The camera head of a robot turns endlessly on top of a mast. It needs a fixed post to turn on, which also carries the fixed gear that the head's pinion walks round. Height zero is the underside of the head.

- Below: the mast tube, bore 20 mm, ends at -2. A set screw in it presses at -12.
- Two ball bearings, 20 x 32 x 7 mm, sit in the head from 0 to 14. They can only come on from below, and must be held there.
- The pinion has 18 teeth of module 1. It runs from 17 to 24, with its axis 24 mm away.
- A slip ring, 12.5 mm across and 14 long, is let in from the top at 24. Its wires go down the mast.

The drive gives up to 1.5 N m at the post. The head weighs under 2 kg, and a jolt bends the post with about 3.5 N m. It works outdoors; 40 a year.

The pinion fixes the gear: at 24 mm between centres and module 1, it has 2 × 24 - 18 = 30 teeth. They are wider than the bearings' bore, so the gear forms the top, and the bearings are pressed on from below against a 23 mm shoulder. A groove 1.3 mm wide, just under zero, takes the circlip that holds them.

The journal is 20.012 mm over both bearings. Below it the post is 19.8 mm and goes 20 mm into the tube, well past the set screw. A 12.6 mm bore runs right through for slip ring and wires.

The loads are light. At the teeth, 1.5 N m is 100 N, or about 40 MPa at their roots. At the groove, 3,500 N mm / 543 mm³ gives 6 MPa. So I use 7075-T6, which is light at the mast's top, and hard anodise it so that the teeth don't wear. The journal is masked for that: a coat 0.05 mm thick grows by half of that on each side, so it would make the journal about 20.06 mm and jam the bearings. It is turned, drilled through and hobbed.

The part in CadQuery (millimetres):

```python
"""Pan spigot."""

import math
import cadquery as cq


def polar(radius, angle):
    return radius * math.cos(math.radians(angle)), radius * math.sin(math.radians(angle))


BEARING_FIT = 0.012
AXLE_D = 20
CLIP_GROOVE_D = 19
CLIP_GROOVE_W = 1.3
SPUR_BACKLASH = 0.08
SLIP_RING_D = 12.5
PAN_TEETH = 30
PAN_BEARING_W = 7
PAN_GEAR_Z = (17, 24)


def tooth_angle(radius, module, teeth, backlash, flank):
    """Half the angle that an involute tooth spans at a radius."""
    pitch, pressure = module * teeth / 2, math.radians(flank)
    roll = math.acos(min(pitch * math.cos(pressure) / radius, 1))
    return math.degrees(math.pi / 2 / teeth - backlash / 2 / pitch + math.tan(pressure) - pressure - math.tan(roll) + roll)


def gear_outline(plane, module, teeth, backlash, flank=20):
    """Involute teeth, square to the axis; a tooth points along +x."""
    pitch = module * teeth / 2
    base, root, tip = pitch * math.cos(math.radians(flank)), pitch - 1.25 * module, pitch + module

    def half(radius):
        return tooth_angle(radius, module, teeth, backlash, flank)

    foot = max(base, root + 0.3 * module)
    toe = half(foot) + math.degrees(0.15 * module / root)
    gear = plane.moveTo(*polar(root, -toe))
    for k in range(teeth):
        a = 360 * k / teeth
        gear = (
            gear.lineTo(*polar(foot, a - half(foot)))
            .threePointArc(polar(pitch, a - half(pitch)), polar(tip, a - half(tip)))
            .threePointArc(polar(tip, a), polar(tip, a + half(tip)))
            .threePointArc(polar(pitch, a + half(pitch)), polar(foot, a + half(foot)))
            .lineTo(*polar(root, a + toe))
        )
        if k < teeth - 1:
            gear = gear.lineTo(*polar(root, a + 360 / teeth - toe))
    return gear.close()


g0, g1 = PAN_GEAR_Z
bore_r = (SLIP_RING_D + 0.1) / 2
axle_r = (AXLE_D - 0.2) / 2
bearing_r = (AXLE_D + BEARING_FIT) / 2

spigot = (
    cq.Workplane("XZ")
    .polyline([
        (bore_r, -21),
        (bore_r + 1, -22),
        (axle_r - 1, -22),
        (axle_r, -21),
        (axle_r, -CLIP_GROOVE_W),
        (CLIP_GROOVE_D / 2, -CLIP_GROOVE_W),
        (CLIP_GROOVE_D / 2, 0),
        (bearing_r, 0),
        (bearing_r, 2 * PAN_BEARING_W),
        (23 / 2, 2 * PAN_BEARING_W),
        (23 / 2, g1),
        (bore_r, g1),
    ])
    .close()
    .revolve(360, (0, 0, 0), (0, 1, 0))
)

gear_plane = cq.Workplane("XY", origin=(0, 0, g0)).circle(AXLE_D / 2)
gear = gear_outline(gear_plane, 1, PAN_TEETH, SPUR_BACKLASH).extrude(g1 - g0)

result = spigot.union(gear)
```
